Background: this is the tread of a rover's wheel, carried from its outer end only. Distances run along the axle from the wheel's middle, outward positive.
- The axle is 100 mm above the ground.
- A disc carries the drum on a Ø187.9 spigot from 42 to 51 mm. Its Ø194 rim starts at 51. Six radial M3 threads lie at 46 mm, every 60°.
- The drum goes on from the inner side, over a flange of Ø66.
- The wheel's support passes 105 mm above the axle, and stands at −76 mm on the inner side.
- Load: 194 N on one stone anywhere on the tread, and 12 N m of driving torque.
- It must grip loose soil, and its screws must not wear.
- Dry, abrasive sand.
- Four a year.

Sand wears the tread, and the wheel should stay light. A shell of 6061-T6, hard anodised, answers both.

The wall is 2 mm between the cleats. At the disc it grows to 3 mm, because the sunk M3 heads reach 2 mm deep and would leave nothing of the thinner wall under them. On the inner side the shell turns in as a cone to a Ø130 mouth. This stiffens the free edge and still passes the Ø66 flange.

Twelve straight cleats stand 3 mm high, up to Ø200. They are about 5 mm wide on top, with roots rounded to the cutter's 6.5 mm radius. The six screws sit 7° from a cleat's middle and 0.3 mm below the surface, so the cleat meets the stones first.

The shell is turned from tube, and the tread between the cleats is milled from both ends. Denting by a sharp stone is still to be tested.

The part in FreeCAD (millimetres):

```python
"""Drum."""

import math

import FreeCAD as App
import Part
from FreeCAD import Vector

LEAD_IN = 0.5
CLEAR = {2: 2.4, 3: 3.4, 4: 4.5, 5: 5.5, 6: 6.6, 8: 9}
WHEEL_R, WHEEL_HALF = 100, 70  # radius over the cleats, and half the wheel's width
DRUM_R, DRUM_WALL, TREAD_HALF, MOUTH_R = 97, 2, 51, 65
CLEATS, CLEAT_T, CLEAT_ROOT = 12, 3, 6.5
RIM_SCREW_W, RIM_SCREWS, RIM_SCREW_ANGLE, RIM_SINK = 46, 6, 7, 0.3  # sunk in the lee of a cleat
LAND_R, RECESS_W = 94, (41, -49)  # the wall is thicker under them, and recessed between the drum's ends
AXIS = Vector(0, 0, 1)


def section(points):
    """Half the section (r, z) of a turned piece; a third number chamfers that corner."""
    outline = []
    for i, p in enumerate(points):
        corner = Vector(p[0], 0, p[1])
        if len(p) > 2:
            for q in (points[i - 1], points[(i + 1) % len(points)]):
                outline.append(corner + (Vector(q[0], 0, q[1]) - corner).normalize() * p[2])
        else:
            outline.append(corner)
    return Part.Face(Part.makePolygon(outline + outline[:1]))


def hole(d, depth):
    return Part.makeCylinder(d / 2, depth, Vector(0, 0, -depth))


def sunk(m, depth, below=0):
    """A clearance hole, countersunk for ISO 10642; the head lies so far below the face."""
    rim = 1.12 * m + 2 * below
    height = rim - CLEAR[m] / 2
    head = Part.makeCone(CLEAR[m] / 2, rim, height, Vector(0, 0, below - height))
    return hole(CLEAR[m], depth).fuse(head)


def tread_outline():
    """The drum's circle with its cleats, which run out beyond the wheel's radius."""
    y = CLEAT_T / 2 + CLEAT_ROOT
    centre = Vector(math.sqrt((DRUM_R + CLEAT_ROOT) ** 2 - y ** 2), y, 0)  # of the root's arc
    root = centre * (DRUM_R / (DRUM_R + CLEAT_ROOT))
    flank = Vector(centre.x, CLEAT_T / 2, 0)
    middle = centre + ((root - centre) + (flank - centre)).normalize() * CLEAT_ROOT
    edges = []
    for k in range(CLEATS):
        turn = App.Rotation(AXIS, k * 360 / CLEATS)
        following = App.Rotation(AXIS, (k + 1) * 360 / CLEATS)
        halfway = App.Rotation(AXIS, (k + 0.5) * 360 / CLEATS)
        a, b, c = [turn.multVec(Vector(p.x, -p.y, 0)) for p in (root, middle, flank)]
        d, e, f = [turn.multVec(p) for p in (flank, middle, root)]
        edges += [
            Part.Arc(a, b, c).toShape(),
            Part.LineSegment(c, d).toShape(),
            Part.Arc(d, e, f).toShape(),
            Part.Arc(f, halfway.multVec(Vector(DRUM_R, 0, 0)), following.multVec(Vector(root.x, -root.y, 0))).toShape(),
        ]
    return Part.Wire(edges)


RIM_HOLES = [
    App.Placement(Vector(0, 0, 0), App.Rotation(AXIS, RIM_SCREW_ANGLE + k * 360 / RIM_SCREWS))
    * App.Placement(Vector(DRUM_R, 0, RIM_SCREW_W), App.Rotation(Vector(0, 1, 0), 90))
    for k in range(RIM_SCREWS)
]

recess = [(LAND_R, RECESS_W[0]), *[(DRUM_R - DRUM_WALL, w) for w in RECESS_W], (LAND_R, RECESS_W[1])]
profile = section([(MOUTH_R, -WHEEL_HALF), (MOUTH_R + 5, -WHEEL_HALF), (WHEEL_R, -TREAD_HALF + 2), (WHEEL_R, TREAD_HALF, 1), (LAND_R, TREAD_HALF, LEAD_IN), *recess, (LAND_R, 0.5 - TREAD_HALF),
                   (MOUTH_R + 4, 2 - WHEEL_HALF), (MOUTH_R, 2 - WHEEL_HALF)])
profile.rotate(Vector(0, 0, 0), AXIS, 180 / CLEATS)  # the seam lies between two cleats
drum = profile.revolve(Vector(0, 0, 0), AXIS, 360)

tread = Part.Face(tread_outline())
tread.translate(Vector(0, 0, -WHEEL_HALF))
drum = drum.common(tread.extrude(Vector(0, 0, 2 * WHEEL_HALF)))

screw = sunk(3, 4, RIM_SINK)
drum = drum.cut([screw.transformed(place.toMatrix()) for place in RIM_HOLES])

result = drum
Part.show(result)
```
